The oil tank of a hydraulic field machine feeds the pumps through a rubber hose. This part is the tank's outlet.

Requirements, measured from the tank wall's outer face along the port's axis:
- The wall is 2 mm steel sheet with a 26 mm hole.
- An 8 mm frame plate lies against the wall. Its opening leaves a radius of 25 mm free round the port's axis.
- The hose has a bore of 32 mm and is held by a clip, which must be reachable beyond the frame plate.
- Flow is 15 l/min of warm hydraulic oil under slight suction, at no more than 0.6 m/s.
- No leak and no air drawn in, with engine vibration all day.
- Ten a year.

Ten pieces a year with a round section mean turning from bar, and S235 welds readily to the tank's sheet.

The bore is 26 mm, the same as the hole in the wall, so the oil meets no step. At 15 l/min it runs at 0.47 m/s. A flange of 38 mm, 4 thick, covers the hole by 6 mm all round for the weld and stays 6 mm clear of the frame's opening.

The hose slides on a 32 mm land, which leaves a 3 mm wall. Near the end a bead stands 0.8 mm proud, so the clipped hose can't creep off, and from there the tip tapers to 31.2 mm to start the hose. The whole part is 36 mm long: 8 are hidden in the frame plate, and 22 remain before the bead for the clip.

The model, in build123d:

```python
"""Suction spigot."""

import math
from build123d import *

def sin(degrees):
    return math.sin(math.radians(degrees))


def tan(degrees):
    return math.tan(math.radians(degrees))


SPIGOT_FLANGE = 38
SPIGOT_L = 36
SPIGOTS = {"Suction spigot": (32, 26), "Return spigot": (19, 15), "Fuel spigot": (8, 5)}  # the hose's bore and its own


def rounded(corners, closed=True):
    """Edges through the corners (u, v) or (u, v, radius)."""
    points, turns = [Vector(c[0], c[1]) for c in corners], []
    for k, (corner, p) in enumerate(zip(corners, points)):
        if len(corner) == 2 or not closed and k in (0, len(points) - 1):
            turns.append((p, p))
            continue
        a, b = (points[k - 1] - p).normalized(), (points[(k + 1) % len(points)] - p).normalized()
        half, r = a.get_angle(b) / 2, corner[2]
        turns.append((p + a * (r / tan(half)), p + (a + b).normalized() * (r / sin(half) - r), p + b * (r / tan(half))))
    edges = []
    for turn, following in zip(turns, turns[1:] + turns[:1] * closed):
        edges += [Edge.make_three_point_arc(*turn)] if len(turn) == 3 else []
        edges += [Edge.make_line(turn[-1], following[0])] if (following[0] - turn[-1]).length > 1e-6 else []
    return Wire(edges)


def outline(corners):
    face = Face(rounded(corners))
    return face if face.normal_at().Z > 0 else -face


def lathe(corners):
    """A half section (radius, z) to revolve about z."""
    return Plane.XZ * outline(corners)


def make_spigot(hose, bore):  # the hose is pushed over its bead and clipped
    r, flange, bead = hose / 2, SPIGOT_FLANGE / 2, 0.8
    with BuildPart() as spigot:
        revolve(lathe([(bore / 2, 0), (flange, 0), (flange, 4), (r, 4), (r, SPIGOT_L - 6), (r + bead, SPIGOT_L - 6), (r + bead, SPIGOT_L - 4), (r - 0.4, SPIGOT_L), (bore / 2, SPIGOT_L)]), Axis.Z)
    return spigot.part


result = make_spigot(*SPIGOTS['Suction spigot'])
```
